In a toy robot's head, two infrared emitters shine out through the pupils and a receiver looks out through the forehead, and no light may pass between them inside; design the part that prevents it, 100,000 a year. Take the board's front face and the midpoint between the eyes as datum: the emitters are 3 mm wide with a 3.8 mm flange that sits 11.1 mm off the board, 15.3 mm to each side, on legs 2.54 mm apart, and the visor has 6.4 mm holes there with its outer face 17.5 mm off the board, in front of a light guide with 7 mm holes. The receiver, centred 17.7 mm higher, needs 14.4 by 8 mm and 5.5 mm off the board, and looks through a 4.4 mm hole in the head shell, whose inner face is about 12.9 mm off the board there; under the hole, the visor's flange lies against that face up to 14.4 mm above the datum; two 4.4 mm bosses stand on the board 12 mm out and 18.8 mm up.

Light leaks through gaps, so each emitter gets a closed tube all the way from the board to the visor's outer face. The tube is 6 mm wide at its tip and about 6.4 mm at the board, and passes through both the light guide and the visor. Inside, a step 11.1 mm off the board carries the emitter's flange; the bore behind it is 3.3 mm, just enough for the legs.

The receiver sits under a hood with 1.1 mm walls. Its room is 14.6 by 8.2 mm at the board, and the draft narrows it to the needed 14.4 by 8 mm under the roof; with 14.4 by 8 mm at the board, it would be 14.2 by 7.8 mm there, 0.2 mm less than the receiver needs. A snout 6.2 mm wide runs from it to 0.1 mm short of the head shell, with a 4.5 mm bore for the light. At 6.6 mm, the snout would have no room over the visor's flange, and cut about 0.02 mm into its edge; 6.2 mm leaves a gap of nearly 0.2 mm and a wall of about 0.8 mm. Two bent ties, 1.2 mm wide and 3 mm deep, join hood and tubes, so that there is one part to handle. They keep inside the two bosses.

ABS coloured with carbon black stops the light; many black dyes let infrared through. All bores and walls run square to the board, but for their draft, so a plain two-part mould makes it. The ties need draft too, since straight sides 3 mm deep would drag in the mould; theirs have 1 degree, which takes 0.1 mm off their width at the top. Board and head shell trap it, without a fastener.

The model, in CadQuery:

```python
"""Infrared shroud. Keeps the emitters' light from the receiver: a black tube from the board out through each pupil, and a hood with a snout up to the forehead window.

Drawn where it sits in the robot: z is up, the front faces -y, and the brief's datum lies at (0, -14, 184.7)."""

import math
import cadquery as cq

FRONT = -1
HEAD_WALL = 1.8
RIB = 1.2
DRAFT = 1.0
SEAT_DRAFT = 0.6  # bores and faces that fit
SEAM_DRAFT = 2.5  # sculpted skins where they meet at a seam
END_DRAFT = 1.5  # their flat ends


def two_sided(*rows):
    return tuple((-u, *rest) for u, *rest in rows[:0:-1]) + rows


HEAD = two_sided((0, 152, 218.2, 33, 2.3), (14, 153.7, 216.4, 31.5, 2.3), (24.5, 158, 211.2, 26.8, 2.25), (31, 164.5, 204.8, 20.5, 2.1), (36, 174.3, 194.7, 10.5, 2))
WINDOW_HOLE_D = 4.4
WINDOW_Z = 202.4
EYE_AT = (15.3, 184.7)
PUPIL_D = 6.1
HEAD_BOARD_Y = 14
EMITTER_Y = 25.1
EMITTER_D = 3
EMITTER_FLANGE = (3.8, 1)
HOOD, HOOD_WALL, SNOUT_D, SHROUD_TIE = (14.6, 8.2, 5.5), 1.1, 6.2, (3, 3)  # the receiver's room at the board, with 0.2 for the draft; the ties' height over the pupils and off the board


def tan(degrees):
    return math.tan(math.radians(degrees))


def polar(r, degrees):
    return r * math.cos(math.radians(degrees)), r * math.sin(math.radians(degrees))


def spot(u, v, h):
    """A point of the head's front shell: across, up, and out of its mould."""
    return cq.Vector(u, FRONT * h, v)


def slopes(rows):
    rates = [[(q - p) / (b[0] - a[0]) for p, q in zip(a, b)] for a, b in zip(rows, rows[1:])]
    return [rates[0], *([2 * p * q / (p + q) if p * q > 0 else 0 for p, q in zip(a, b)] for a, b in zip(rates, rates[1:])), rates[-1]]


def between(rows, u):
    """The row at u, on curves through the given rows that never overshoot them."""
    u = min(max(u, rows[0][0]), rows[-1][0])
    k = min(sum(row[0] <= u for row in rows), len(rows) - 1) - 1
    step = rows[k + 1][0] - rows[k][0]
    t = (u - rows[k][0]) / step
    rates = slopes(rows)
    return [(1 - t) ** 2 * ((1 + 2 * t) * a + t * step * p) + t * t * ((3 - 2 * t) * b + (t - 1) * step * q)
            for a, b, p, q in zip(rows[k], rows[k + 1], rates[k], rates[k + 1])][1:]


def section(rows, u, grow):
    """Middle, half width, depth, fullness and lean of a skin that is grown (or shrunk) all round."""
    near = [(between(rows, u + along), across) for along, across in (polar(grow, a) for a in range(0, 181, 10))]
    pick = max if grow > 0 else min
    low, high, depth = (pick(s * row[k] + across for row, across in near) for k, s in enumerate((-1, 1, 1)))
    half = (high + low) / 2
    return (high - low) / 2, half, depth, between(rows, u)[3], min(tan(SEAM_DRAFT) * depth, half / 2)


def spaced(places, steps, count):
    """count places that lie at even steps along a curve."""
    run = [0]
    for step in steps:
        run.append(run[-1] + step)
    picks = []
    for k in range(count):
        s = run[-1] * k / (count - 1)
        i = min(sum(r <= s for r in run), len(steps)) - 1
        picks.append(places[i] + (places[i + 1] - places[i]) * (s - run[i]) / steps[i])
    return picks


def arch(n, aspect):
    """Points at even steps over a half superellipse."""
    point = lambda t: (math.copysign(abs(math.cos(t)) ** (2 / n), math.cos(t)), round(abs(math.sin(t)), 12) ** (2 / n))
    turns = [math.pi * (1 - math.cos(k * math.pi / 200)) / 2 for k in range(201)]
    fine = [(v, h * aspect) for v, h in map(point, turns)]
    return [point(t) for t in spaced(turns, [math.dist(a, b) for a, b in zip(fine, fine[1:])], 15)]


def skin(rows, grow=0.0):
    """A half body lofted through its rows; it reaches 1 mm past the seam, and its ends have draft."""
    first, last = rows[0][0] - grow, rows[-1][0] + grow
    fine = [first + (last - first) * k / 60 for k in range(61)]
    sizes = [section(rows, u, grow)[1:3] for u in fine]
    steps = [math.hypot(fine[1] - first, max(abs(p - q) for p, q in zip(a, b))) for a, b in zip(sizes, sizes[1:])]
    wires = []
    for u in spaced(fine, steps, min(max(round(sum(steps) / 5), 7), 17)):
        middle, half, depth, n, lean = section(rows, u, grow)
        shear = tan(END_DRAFT) * (1 - 2 * (u - first) / (last - first))
        at = lambda v, h: spot(u + shear * h, middle + v, h)
        points = [at((half - lean * h) * v, (depth + 1) * h - 1) for v, h in arch(n, (depth + 1) / half)]
        step = sum((a - b).Length for a, b in zip(points, points[1:])) / 14
        ends = [(at(-lean, way * (depth + 1)) - at(0, 0)).normalized() * step for way in (1, -1)]
        wires.append(cq.Wire.assembleEdges([
            cq.Edge.makeSpline(points, tangents=ends, parameters=list(range(15)), scale=False),
            cq.Edge.makeLine(points[-1], points[0]),
        ]))
    return cq.Workplane(obj=cq.Solid.makeLoft(wires))


def post(at, d, start, end, draft=SEAT_DRAFT):
    """A boss, peg or hole of diameter d at start, that widens by the draft toward end."""
    length = abs(end - start)
    out = cq.Vector(0, FRONT * math.copysign(1, end - start), 0)
    return cq.Workplane(obj=cq.Solid.makeCone(d / 2, d / 2 + length * tan(draft), length, spot(*at, start), out))


def hood(grow=0.0):
    """The room round the infrared receiver."""
    wide, high, deep = HOOD[0] + 2 * grow, HOOD[1] + 2 * grow, HOOD[2] + grow
    narrowing = 2 * deep * tan(DRAFT)
    return (
        cq.Workplane("XZ", origin=(0, FRONT * HEAD_BOARD_Y, WINDOW_Z))
        .rect(wide, high)
        .workplane(offset=deep)
        .rect(wide - narrowing, high - narrowing)
        .loft(ruled=True)
    )


(over, off), side = SHROUD_TIE, HOOD[0] / 2
tie_z, roof = EYE_AT[1] + over - RIB / 2, HEAD_BOARD_Y + HOOD[2]


def tie(by=0.0):
    """The outline of a tie from hood to tube, moved inward."""
    left, right, end = side - 0.2 + by, side - 0.2 + RIB - by, EYE_AT[0] - by
    bottom, top, upper = tie_z + by, tie_z + RIB - by, WINDOW_Z - 2 - by
    return [(left, bottom), (end, bottom), (end, top), (right, top), (right, upper), (left, upper)]


tubes = (
    post(EYE_AT, PUPIL_D - 0.1, 34, HEAD_BOARD_Y)
    .mirror("YZ", union=True)
    .intersect(skin(HEAD, 0.25))
)
ties = (
    cq.Workplane("XZ", origin=(0, FRONT * HEAD_BOARD_Y, 0))
    .polyline(tie()).close()
    .workplane(offset=off)
    .polyline(tie(off * tan(DRAFT))).close()
    .loft(ruled=True)
    .mirror("YZ", union=True)
)
snout = post((0, WINDOW_Z), SNOUT_D, 30, roof + 0.5).intersect(skin(HEAD, -HEAD_WALL - 0.1))

# The bores for the emitters' legs, up to the step that their flanges stand on
emitter_bores = post(EYE_AT, EMITTER_D + 0.3, EMITTER_Y, HEAD_BOARD_Y).mirror("YZ", union=True)
flange_bores = post(EYE_AT, EMITTER_FLANGE[0] + 0.15, EMITTER_Y, 34).mirror("YZ", union=True)

result = (
    hood(HOOD_WALL)
    .union(ties)
    .union(tubes)
    .union(snout)
    .cut(hood())
    .cut(post((0, WINDOW_Z), WINDOW_HOLE_D + 0.1, roof - 1, 30))
    .cut(emitter_bores)
    .cut(flange_bores)
)
```
